Design the right half of the sausage's front end, a painted costume piece on a quadcopter. It must look smooth from outside and weigh little.

Datum: aircraft centre at hull seam height; nose toward −y, right side −x, z up. The artwork fixes this end, both halves together, at 154 mm wide and 142 to 151 mm high, with a round end whose tip is at y = −305.

Neighbours:
- the left half, along x = 0, which must come off for repair;
- an upright plate whose front face is at y = −97.9, with 2.9 mm screws at (x, z) = (−14, 18) and (−60, −52);
- the hull's arm, leaving at 45° to the front right, which moves slightly against the costume;
- the landing leg's socket, screwed under that arm: at the sausage's skin it reaches down to z = −40 and forward to y = −90;
- the arming plug's mount on the hull's right flank, at y = 0, which reaches down to z = −43 and must stay within reach;
- the hatch, whose front edge is at y = −70;
- the tail, at y = 0, below the arms;
- the load bay: nothing below z = −73 behind y = −150.

A hard landing puts 35 N on the whole nose. Two a year.

A double-curved skin for two aircraft a year is a printing job. Resin gives a surface that paints well, and the supports stay on the inside. The wall is 1.2 mm to save mass.

The joint to the left half needs strength without a visible step. So this half carries a strip 1.4 mm thick that runs 11 mm under the other skin. Behind it stand six bosses for 2.2 mm screws.

Two 7 mm bosses, 10 mm long, meet the upright plate. Ribs tie them to the skin, so the landing load isn't left on a free post.

The rear is cut to its neighbours. The top stops at y = −72, short of the hatch. A skirt between z = −45 and −73 runs back under the arm to the tail, and the bay below stays open. Above the skirt, up to z = −14, the side stops at y = −100, about 10 mm short of the leg's socket. Round the arm there is a 0.9 mm gap, so that the hull can flex without rubbing the paint.

The part in build123d (millimetres):

```python
"""Nose right."""

import math
from functools import cache
from build123d import *

POD_AT = 225
HULL_WALL = 2
RIM = 0.2  # half of the gap at the hull's seam
BAND_STEP, BAND_KNEE, BAND_TOP = 1.8, 4.2, 5.9  # the raised band round the seam
DECK = 38
BELLY, BELLY_WALL = 48, 1.7  # depth and wall of the hull's flat belly
DRAFT = 0.06
ARM_ROWS = [(25, 104, 46, 59), (45, 84, 44, 56), (65, 64, 41, 46), (85, 45, 35, 34), (105, 31, 28.5, 27), (125, 23.5, 24, 25),
            (145, 20, 22, 26), (165, 18, 20.5, 28), (185, 17, 19, 30), (205, 16, 18, 32), (225, 15.5, 17, 33)]
POD_R, POD_TOP, POD_TOP_R, POD_EDGE = 24.7, 23, 23.4, 3.5
POD_DEPTH, POD_FOOT_R, POD_DOME = 45, 19.5, 18.5
PAD_AT, PAD_DEPTH, PAD_LENGTH, PAD_WIDTH, PAD_EDGE = 124.5, 29, 43, 19, 3.5  # flat seat of a strut socket
TAPPING_PILOT = 2.3
SAUSAGE_ROWS = [(-224, 77, -37.5, 71), (-196, 77, -36.5, 71.5), (-168, 77, -35, 72.5), (-140, 77, -33.5, 73.5), (-112, 77, -32, 74.5),
                (-84, 77, -31.5, 75.5), (-56, 77, -31.5, 75.5), (-28, 77, -32.5, 74.5), (0, 77, -34, 73), (28, 77, -35, 72), (56, 77, -36, 71),
                (84, 77, -36, 70.5), (112, 77.5, -35.5, 70.5), (140, 78, -34, 71), (168, 78.5, -31.5, 72), (196, 79, -27.5, 74), (224, 79, -24, 76)]
SAUSAGE_END = 81
SHELL_WALL = 1.2
SPLIT = 0.2  # half of the seam's gap
LAP_WIDTH, LAP_ROOT, LAP_T = 11, 5, 1.4
HULL_GAP = 0.9  # between shells and hull
TONGUE_Y, ARM_NOTCH_Y, ARM_NOTCH_TOP, SKIRT_TOP, SKIRT_FOOT, BAY_Y = 72, 100, -14, -45, -73, 150
SEAM_SCREW_X = 6
SEAM_SCREWS = {-1: [(-80, 0), (-112, 0), (-191, 0), (-224, 56), (-224, 116), (-224, 137)], 1: [(120, 0), (196, 0), (224, 56), (224, 116), (224, 137)]}
FORMER_T = 1.9
HANGER_Y = 96
FORMER_SCREWS = [(14, 18), (60, -52)]
DOWN = (Align.CENTER, Align.CENTER, Align.MAX)
FAR = 400


def block(x=(-FAR, FAR), y=(-FAR, FAR), z=(-FAR, FAR)):
    """A box between limits."""
    (x0, x1), (y0, y1), (z0, z1) = sorted(x), sorted(y), sorted(z)
    return Solid.make_box(x1 - x0, y1 - y0, z1 - z0, Plane((x0, y0, z0)))


def arm_section(k, side, inset):
    """The band at the seam and the arch above it (side 1) or below it (side -1)."""
    before, row, after = ARM_ROWS[max(k - 1, 0)], ARM_ROWS[k], ARM_ROWS[min(k + 1, len(ARM_ROWS) - 1)]
    column = 2 if side > 0 else 3
    widen, deepen = (math.hypot(1, (after[i] - before[i]) / (after[0] - before[0])) for i in (1, column))
    half, band = row[1] - inset * widen, row[1] + (BAND_STEP - inset) * widen
    foot, knee, base = (RIM if inset == 0 else -3), BAND_KNEE - 0.4 * inset, BAND_TOP - 0.4 * inset
    rise = row[column] - inset * deepen - base
    at = lambda y, z: Vector(row[0], y, side * z)
    flank = [(band - DRAFT * foot, foot), (band - DRAFT * knee, knee), (half, base)]
    shoulder = 0.3 * inset  # keeps the wall even round the arch
    arch = [(half, base), (half - 1.2 * DRAFT * rise, base + 1.2 * rise + shoulder), (0.4 * half + shoulder, base + rise - shoulder / 2)]
    rim = [at(-y, z) for y, z in flank[::-1]] + [at(y, z) for y, z in flank]
    crown = Edge.make_bezier(*[at(y, z) for y, z in arch], *[at(-y, z) for y, z in arch[::-1]])
    return Wire([*(Edge.make_line(a, b) for a, b in zip(rim, rim[1:])), crown])


def socket_pad(inset):
    with BuildPart() as pad:
        with BuildSketch(Plane.XY.offset(inset - PAD_DEPTH)):
            with Locations((PAD_AT, 0)):
                SlotOverall(PAD_LENGTH - 1.6 * inset, PAD_WIDTH - 1.6 * inset)
        extrude(amount=12, taper=-12)
        fillet(pad.faces().sort_by(Axis.Z)[0].edges(), PAD_EDGE - inset)
    return pad.part


@cache
def arm_body(side, inset):
    """One arm with its pod and its share of the middle, inset from the outer skin."""
    foot, knee, base = (RIM if inset == 0 else -3), BAND_KNEE - 0.4 * inset, BAND_TOP - 0.4 * inset
    end, end_r, edge = (POD_TOP, POD_TOP_R, POD_EDGE) if side > 0 else (POD_DEPTH, POD_FOOT_R, POD_DOME)
    band = POD_R + BAND_STEP - inset
    with BuildPart() as arm:
        add(Solid.make_loft([arm_section(k, side, inset) for k in range(len(ARM_ROWS))]))
        with BuildSketch(Plane.XZ.move(Location((POD_AT, 0, 0)))) as pod:
            with BuildLine():
                Polyline([(r, side * z) for r, z in [(0, end - inset), (0, foot), (band - DRAFT * foot, foot), (band - DRAFT * knee, knee),
                                                     (POD_R - inset, base), (end_r - inset, end - inset)]], close=True)
            make_face()
            fillet(pod.vertices().group_by(Axis.Y)[-1 if side > 0 else 0].sort_by(Axis.X)[-1], edge - inset)
        revolve(axis=Axis((POD_AT, 0, 0), (0, 0, 1)))
        add(block((-5, ARM_ROWS[1][0]), (-50, 50), (side * foot, side * 60)))
        if side < 0:
            add(socket_pad(inset))
        add(block(z=(DECK - inset if side > 0 else inset * BELLY_WALL / HULL_WALL - BELLY, side * FAR)), mode=Mode.SUBTRACT)
    return arm.part


def domed(rows, end, tips, inset):
    """The rows, inset from the skin, with a dome at each end that closes in on a tip (half width, centre height, half height)."""
    rows = [(y, w - inset, z, h - inset) for y, w, z, h in rows]
    turns = [math.radians(a) for a in (4, 20, 37, 54, 72)]
    caps = [[(row[0] + way * (end - inset) * math.cos(t), *(a + (b - a) * math.sin(t) for a, b in zip(tip, row[1:]))) for t in turns]
            for row, way, tip in zip((rows[0], rows[-1]), (-1, 1), tips)]
    return caps[0] + rows + caps[1][::-1]


def oval(y, half_width, z, half_height):
    """An elliptical section across y, which starts at the keel."""
    step = math.pi / 8
    points = [Vector(half_width * math.sin(k * step), y, z - half_height * math.cos(k * step)) for k in range(16)]
    return Wire([Edge.make_spline(points + points[:1], tangents=[Vector(half_width * step, 0, 0)] * 2, parameters=list(range(17)), scale=False)])


@cache
def sausage_body(inset):
    tips = [(0, row[2], 0) for row in (SAUSAGE_ROWS[0], SAUSAGE_ROWS[-1])]
    return Solid.make_loft([oval(*row) for row in domed(SAUSAGE_ROWS, SAUSAGE_END, tips, inset)])


@cache
def seam_screw_places(end):
    """Where the seam screws stand on the skin, with z along its normal."""
    places = []
    for y, angle in SEAM_SCREWS[end]:
        centre = min(SAUSAGE_ROWS, key=lambda row: abs(row[0] - y))[2]
        way = Vector(0, end * math.sin(math.radians(angle)), math.cos(math.radians(angle)))
        hits = sausage_body(0).faces().sort_by(SortBy.AREA)[-1].find_intersection_points(Axis((SEAM_SCREW_X, y, centre), way))
        point, normal = max(hits, key=lambda hit: hit[0].dot(way))
        places.append(Plane(point, z_dir=normal if normal.dot(way) > 0 else -normal).location)
    return places


end = -1
hand = -1

length, half = (end * SPLIT, end * FAR), (hand * SPLIT, hand * FAR)
face = end * (HANGER_Y + FORMER_T)
with BuildPart() as lugs:  # bosses for the former
    for (x, z), reach in zip(FORMER_SCREWS, ((0, 40), (30, 0))):
        with BuildSketch(Plane.XZ.offset(-face)):
            with Locations((hand * x, z)):
                Circle(3.5)
            SlotCenterPoint((hand * (x + reach[0] / 2), z + reach[1] / 2), (hand * x, z), 2.4)
            with Locations((hand * x, z)):
                Circle(TAPPING_PILOT / 2, mode=Mode.SUBTRACT)
        extrude(amount=10, dir=(0, end, 0))
    add(sausage_body(SHELL_WALL / 2), mode=Mode.INTERSECT)
with BuildPart() as shell:
    add(sausage_body(0) & block(half, length))
    add(sausage_body(SHELL_WALL), mode=Mode.SUBTRACT)
    add(lugs.part)
    if hand < 0:  # the lap runs under the other half
        span, under = (end * (TONGUE_Y + 2 if end < 0 else HANGER_Y + 14), end * FAR), sausage_body(SHELL_WALL + 0.1)
        root = sausage_body(SHELL_WALL / 2) & block((-LAP_ROOT, -2 * SPLIT), span)
        lap = under & block((-3 * SPLIT, LAP_WIDTH), span)
        add([strip.cut(sausage_body(SHELL_WALL + 0.1 + LAP_T + k / 5)) for k, strip in enumerate((lap, root))])
        with Locations(*[place * Pos(0, 0, -SHELL_WALL - 0.6) for place in seam_screw_places(end)]):
            Cylinder(2.8, 5.5, align=DOWN)
    with Locations(*seam_screw_places(end)):
        Cylinder(1.2 if hand > 0 else 0.9, 16, mode=Mode.SUBTRACT)
    add(block(y=(0, end * TONGUE_Y), z=(SKIRT_TOP, FAR)), mode=Mode.SUBTRACT)
    add(block(y=(0, end * ARM_NOTCH_Y), z=(SKIRT_TOP, ARM_NOTCH_TOP)), mode=Mode.SUBTRACT)
    add(block(y=(0, end * BAY_Y), z=(-FAR, SKIRT_FOOT)), mode=Mode.SUBTRACT)
    for side in (1, -1):
        add(arm_body(side, -HULL_GAP).rotate(Axis.Z, math.degrees(math.atan2(end, hand))), mode=Mode.SUBTRACT)

result = shell.part
```
